Inside a sealed glass lamp tube for aquariums, one part carries the LED board, takes its heat to the glass and ties the two end plugs together. That is yours. Origin on the tube's axis, y up; the light goes down.

The glass bore is 23.2 mm and must not be touched. Between the plugs there are 635 mm. The board is 634 × 18 × 1 mm and gives off up to 12 W. It is stuck on with tape 0.25 thick, and its lower face should lie at y = −0.25.

Each plug has two keys, 4 long, which need a matching seat with 0.1 play. They lie between radii 8.1 and 9.8, and between y = 2.3 and 6.3, left and right. One 2.9 mm thread-forming screw per plug enters at y = 6.5 on the centre plane, 6.5 mm deep. We use 10,000 a year.

Heat has to spread round the tube and cross a thin air gap to the glass, so the part follows the bore closely: a half-round track of 11.1 mm radius, 0.5 clear of the glass. Aluminium 6063-T6 conducts well and extrudes in this shape, and the part is then only sawn to 635 mm.

The board's seat is a floor 1.2 thick with its underside at y = 1. With tape and board below it, the lower face comes to −0.25. Two low guides leave 19 mm for the 18 mm board, so it can be laid straight in and pressed down.

The 1.2 mm arms have an inner radius of 9.9, and the floor's top is at 2.2. Together they form the corners that the keys enter with 0.1 play.

The screw port, 2.3 in bore, stands on a stem in the middle. It is slit, and the track is open by 13 mm at the top, so the section has no closed hollow.

The model, in CadQuery:

```python
"""Heat spreader. The board is laid on the open seat, between two low guides."""

import math

import cadquery as cq

WALL, EDGE_R = 1.6, 0.4
PILOT_D = 2.3
PORT_SLIT = 1.3
TUBE_L, TUBE_D, GLASS_WALL = 660, 26, 1.4
PLUG_T = 2.5
SPIGOT_L = 10
TIE_Y = 6.5
TRACK_GAP, TRACK_WALL, TRACK_OPEN, SEAT_Y = 0.5, 1.2, 13, 1
BOARD_W, BOARD_T, TAPE_T = 18, 1, 0.25
BORE_D, PLUG_L = TUBE_D - 2 * GLASS_WALL, PLUG_T + SPIGOT_L
TRACK_L = TUBE_L - 2 * PLUG_L
TRACK_R = BORE_D / 2 - TRACK_GAP
BOARD_Y = SEAT_Y - TAPE_T


def leg(radius, other):
    """The second coordinate of a point on a circle about the origin."""
    return math.sqrt(radius**2 - other**2)


inner_r = TRACK_R - TRACK_WALL
pilot_r, boss_r = PILOT_D / 2, PILOT_D / 2 + WALL
low_y, floor_y = BOARD_Y - BOARD_T, SEAT_Y + TRACK_WALL
guide_x, open_x, slit_x = BOARD_W / 2 + TRACK_GAP, TRACK_OPEN / 2, PORT_SLIT / 2
low_x, floor_x = leg(TRACK_R, low_y), leg(inner_r, floor_y)
outer_tip_y, inner_tip_y = leg(TRACK_R, open_x), leg(inner_r, open_x)
tie_top_y = TIE_Y - leg(boss_r, TRACK_WALL)
slit_top_y, slit_low_y = TIE_Y + leg(boss_r, slit_x), TIE_Y + leg(pilot_r, slit_x)
mid_x, mid_y = math.cos(math.radians(30)), math.sin(math.radians(30))

section = (
    cq.Workplane("XY", origin=(0, 0, -TRACK_L / 2))
    .moveTo(guide_x, low_y)
    .lineTo(low_x, low_y)
    .threePointArc((TRACK_R * mid_x, TRACK_R * mid_y), (open_x, outer_tip_y))
    .lineTo(open_x, inner_tip_y)
    .threePointArc((inner_r * mid_x, inner_r * mid_y), (floor_x, floor_y))
    .lineTo(TRACK_WALL, floor_y)
    .lineTo(TRACK_WALL, tie_top_y)
    .threePointArc((boss_r, TIE_Y), (slit_x, slit_top_y))
    .lineTo(slit_x, slit_low_y)
    .threePointArc((0, TIE_Y - pilot_r), (-slit_x, slit_low_y))
    .lineTo(-slit_x, slit_top_y)
    .threePointArc((-boss_r, TIE_Y), (-TRACK_WALL, tie_top_y))
    .lineTo(-TRACK_WALL, floor_y)
    .lineTo(-floor_x, floor_y)
    .threePointArc((-inner_r * mid_x, inner_r * mid_y), (-open_x, inner_tip_y))
    .lineTo(-open_x, outer_tip_y)
    .threePointArc((-TRACK_R * mid_x, TRACK_R * mid_y), (-low_x, low_y))
    .lineTo(-guide_x, low_y)
    .lineTo(-guide_x, SEAT_Y)
    .lineTo(guide_x, SEAT_Y)
    .close()
)

spreader = section.extrude(TRACK_L).edges("|Z").fillet(EDGE_R)

result = spreader
```
